Gas for cleaning reactors runs along a gallery drilled into a manifold block. The drill's entry has to be closed for good.

- The block is aluminium 6061-T6. The bore is 36 across and opens square into a flat face.
- The first branch starts 33 below that face and must stay clear.
- Nothing may stand proud of the face before the joint is made.
- The gas carries fluorine radicals, so no rubber seal and no foreign metal.
- Load: vacuum inside, 1 bar outside.
- It is never opened again.
- Four to a machine, 240 a year.

A permanent closure without rubber points to a welded disc, and it has to be of the block's own alloy, 6061-T6. I turn it from bar.

The diameter is 35.96, which leaves 0.04 in the bore: it slides in by hand and leaves almost no gap under the weld. It is 8 thick and sits flush, so 25 stays free before the first branch. Pressure is no issue: 0.75 × 0.1 MPa × (18/8)² is about 0.4 MPa.

Both rims have a chamfer of 1. The inner one leads the plug into the bore and the outer one makes a small groove for the weld. Since the ends are alike, it can't go in the wrong way round.

The model, in CadQuery:

```python
"""Gallery plug."""

import cadquery as cq

GALLERY_D = 36
PLUG_T = 8

result = (
    cq.Workplane("XY")
    .circle((GALLERY_D - 0.04) / 2)
    .extrude(-PLUG_T)
    .edges("%CIRCLE")
    .chamfer(1)
)
```
